- Closes a belt drive on the side of a robot's wrist; one each side, 600 a year.
- Datum: the wrist's bending axis, on the housing's flat side face. x runs forward, z up.
- The face is an oval: radius 72 about x = 0, radius 68 about x = -370, joined by sides of radius 1,500.
- M4 threads lie 6 mm inside its edge at x = -432 and 66 on the centreline, and at x = -386, -259, -132 and -5 above and below.
- Two more M4 threads stand at x = -183, z = ±44.
- A 1 mm gasket lies between, squeezed to 0.85.
- Shafts stand 30 mm out of the face, and a cable 33. The belt runs within z = ±29.
- A motor plate 74 × 104 × 5 mm sits at x = -245 on one side and -330 on the other.
- Kitchen splashes, daily wiping, knocks from pans.

The same shell has to fit left and right, so it is symmetrical about its long centreline and clears both motor positions. It is 39 mm high with a 4 mm roof, which leaves 35 mm inside, plus the gasket, over the 33 mm cable.

A sand casting in A356 takes knocks and needs only a pattern. A moulding tool over 500 mm long would be dear for 600 covers a year. The sides lean in above an 8 mm lip, which gives draft and sheds water. The rim is about 10 mm wide and is milled flat for the gasket.

Ten screws sit low, in cast notches that open outward, so they are short and easy to wipe round. Two inner posts take long screws at x = -183. Their sides stay at least 8 mm clear of the belt. All holes are drilled from the faced rim.

The model, in build123d:

```python
"""Side cover. Drawn with the wrist's bending axis at x = 875, y up, and z out of the housing's face, from the milled rim."""

import math
from collections import defaultdict, namedtuple
from functools import cache
from build123d import *

FOREARM = 875
STOCK = 3
LEAD_IN = 0.5
CLEAR = {3: 3.4, 4: 4.5, 5: 5.5, 6: 6.6, 8: 9, 10: 11, 12: 13.5, 16: 18}
SINK = {3: 6, 4: 8, 5: 10, 6: 11, 8: 14, 10: 18, 12: 20, 16: 32}
WASHER = {8: 15, 10: 18}


def polar(r, angle):
    return r * math.cos(math.radians(angle)), r * math.sin(math.radians(angle))


def corners(w, h, x=0, y=0):
    return [(x + i * w / 2, y + j * h / 2) for i, j in ((-1, -1), (1, -1), (1, 1), (-1, 1))]


OVAL_X, OVAL_REAR, OVAL_NOSE, OVAL_SIDE = 505, 68, 72, 1500  # rear centre and the three radii
THROAT_X = 692
WRIST_RIM = 12
COVER_H, COVER_LIP, COVER_SLOPE, COVER_WALL, COVER_POSTS = 39, 8, 17, 4, [(692, -44), (692, 44)]


def up(z, x=0, y=0):
    return Plane((x, y, z), (1, 0, 0), (0, 0, 1))


def down(z, x=0, y=0):
    return Plane((x, y, z), (1, 0, 0), (0, 0, -1))


def swung(plane, angle):
    return Plane(plane.location * Rot(0, 0, angle))


def outline(points, radius=0):
    """A polygon with rounded corners; a third number is that corner's own radius."""
    face = Face(Wire.make_polygon([(*p[:2], 0) for p in points]))
    face = face if face.normal_at().Z > 0 else Face(Wire.make_polygon([(*p[:2], 0) for p in points[::-1]]))
    for p in points:
        if r := (p[2] if len(p) > 2 else radius):
            face = face.fillet_2d(r, [face.vertices().sort_by_distance((*p[:2], 0))[0]])
    return face


def disc(d, x=0, y=0):
    return Face(Wire.make_circle(d / 2, up(0, x, y)))


def teardrop(x0, r0, x1, r1):
    """Two circles on the x axis and their tangents."""
    a = math.degrees(math.acos((r0 - r1) / (x1 - x0)))
    p, q = (Vector(x0, 0) + polar(r0, s * a) for s in (1, -1))
    u, v = (Vector(x1, 0) + polar(r1, s * a) for s in (1, -1))
    return Face(Wire([Edge.make_three_point_arc(p, (x0 - r0, 0), q), Edge.make_line(q, v), Edge.make_three_point_arc(v, (x1 + r1, 0), u), Edge.make_line(u, p)]))


def prism(face, plane, height):
    return Solid.extrude(plane * face, plane.z_dir * height)


def layered(plane, *levels):
    """A ruled loft through (height, face) levels."""
    return plane * Solid.make_loft([Pos(0, 0, h) * face.outer_wire() for h, face in levels], ruled=True)


def spun(profile, plane=Plane.XY):
    """A profile of (radius, height) revolved about the plane's normal."""
    return plane * Solid.revolve(Face(Wire.make_polygon([(r, 0, z) for r, z in profile])), 360, Axis.Z)


def remove(*solids):
    for solid in solids:
        add(solid, mode=Mode.SUBTRACT)


Cut = namedtuple("Cut", "kind plane spots d depth was floor pitch face point runout", defaults=[None] * 4 + [2])  # floor: the stock on it, where the pocket is cast; runout: pitches drilled beyond a thread
CUTS = defaultdict(list)
CENTRE = [(0, 0)]
POINT = math.tan(math.radians(20))


def flat(plane, w, h, stock=2 * STOCK):
    """An open rectangular face, cut down to the plane."""
    return Cut("flat", plane.offset(stock), CENTRE, (w, h), stock, 0)


def drill(plane, spots, d, depth):
    return Cut("drill", plane, spots, d, depth, 0)


def sink(plane, spots, m, depth, washer=False):
    """Counterbores for screws of size m, whose heads or washers bear on the plane."""
    return Cut("sink", plane.offset(depth), spots, WASHER[m] + 0.5 if washer else SINK[m], depth, 0)


def cutter(cut):
    if cut.kind == "flat":
        return prism(outline(corners(*cut.d)), down(0), cut.depth)
    if cut.kind == "slot":
        return prism(teardrop((cut.d - cut.was) / 2, cut.d / 2, (cut.was - cut.d) / 2, cut.d / 2), swung(down(0), 90), cut.depth)
    if cut.kind == "profile":
        return prism(Face(disc(cut.was).outer_wire(), [cut.face.outer_wire()]), up(-cut.depth), cut.depth)
    r, z = cut.d / 2, -cut.depth
    if cut.kind == "groove":
        return spun(steps((cut.d, z, 0), (cut.was, 0, z)))
    if cut.kind == "spigot":
        return spun([(r - LEAD_IN, 0), (cut.was / 2, 0), (cut.was / 2, z), (r, z), (r, -LEAD_IN)])
    wall = [(r + LEAD_IN, 0), (r, -LEAD_IN), (r, z)] if cut.kind == "seat" else [(r, 0), (r, z)]
    if cut.kind in ("tap", "ream"):
        core, more = ((cut.d - cut.pitch) / 2, cut.runout * cut.pitch) if cut.kind == "tap" else (r - 0.1, 1)
        return spun([(0, 0), *wall, (core, z), (core, z - more), (0, z - more - core * (cut.point or POINT))])
    return spun([(0, 0), *wall, (0, z - r * (cut.point or POINT) * (cut.kind == "drill"))])


def machine(folder, *cuts):
    CUTS[folder] += cuts
    add([cut.plane.location * Pos(*spot) * tool for cut in cuts for tool in [cutter(cut)] for spot in cut.spots], mode=Mode.SUBTRACT)


def steps(*runs):
    """(diameter, from, to) runs as profile points."""
    return [(d / 2, z) for d, z0, z1 in runs for z in (z0, z1)]


def scallop(plane, r):
    """A cast notch for a screw's head, open toward the plane's x."""
    return layered(plane, (0, teardrop(0, r, 20, r + 3)), (100, teardrop(0, r + 2, 20, r + 5)))


def oval_marks():
    """Centre of the wrist oval's upper side arc, and the angles at which it meets the two end arcs."""
    a, b, c = OVAL_SIDE - OVAL_REAR, OVAL_SIDE - OVAL_NOSE, FOREARM - OVAL_X
    along = (a * a - b * b + c * c) / (2 * c)
    below = math.sqrt(a * a - along * along)
    return Vector(OVAL_X + along, -below), math.degrees(math.atan2(below, -along)), math.degrees(math.atan2(below, c - along))


def oval(inset):
    centre, rear, nose = oval_marks()
    p, m, q = (centre + polar(OVAL_SIDE - inset, a) for a in (rear, 90, nose))
    low = lambda v: Vector(v.X, -v.Y)
    arc = Edge.make_three_point_arc
    return Face(Wire([arc(q, m, p), arc(p, (OVAL_X - OVAL_REAR + inset, 0), low(p)), arc(low(p), low(m), low(q)), arc(low(q), (FOREARM + OVAL_NOSE - inset, 0), q)]))


def cover_screws():
    centre, inset = oval_marks()[0], WRIST_RIM / 2
    upper = [tuple(Vector(OVAL_X, 0) + polar(OVAL_REAR - inset, 105))[:2]] + [(x, centre.Y + math.sqrt((OVAL_SIDE - inset) ** 2 - (x - centre.X) ** 2)) for x in (616, 743, 870)]
    return [(OVAL_X - OVAL_REAR + inset, 0), *upper, (FOREARM + OVAL_NOSE - inset, 0), *[(x, -z) for x, z in upper[::-1]]]


@cache
def side_cover_skin():
    with BuildPart() as skin:
        add(layered(Plane.XY, (-2, oval(0)), (COVER_LIP, oval(0.4)), (COVER_H - 4, oval(COVER_SLOPE - 6)), (COVER_H - 1, oval(COVER_SLOPE - 3.5)), (COVER_H, oval(COVER_SLOPE))))
        remove([scallop(Plane((x, y, COVER_LIP + 1.6), (x - min(max(x, OVAL_X), FOREARM), y, 0), (0, 0, 1)), 5) for x, y in cover_screws()])
    return skin.part


@cache
def side_cover_rooms():
    with BuildPart() as room:
        add(layered(Plane.XY, (-22, oval(WRIST_RIM)), (-2.5, oval(WRIST_RIM - 2)), (COVER_LIP + 8, oval(WRIST_RIM - 1.5)), (COVER_H - COVER_WALL - 2, oval(COVER_SLOPE - 1)), (COVER_H - COVER_WALL, oval(COVER_SLOPE + 1.5))))
        remove([Solid.make_cone(6, 7.5, COVER_H, up(-2, *spot)) for spot in COVER_POSTS], [Solid.make_cone(8.5, 9.5, COVER_H, up(-2, *spot)) for spot in cover_screws()])
    return [room.part]


with BuildPart() as cover:
    add(side_cover_skin())
    remove(*side_cover_rooms())
    machine("side_cover",
            flat(down(0, THROAT_X), 520, 180),
            drill(down(0), cover_screws(), CLEAR[4], COVER_LIP + 2),
            drill(down(0), COVER_POSTS, CLEAR[4], COVER_H - 5),
            sink(up(COVER_LIP), cover_screws(), 4, 2),
            sink(up(COVER_H - 7), COVER_POSTS, 4, 7))

result = cover.part
```
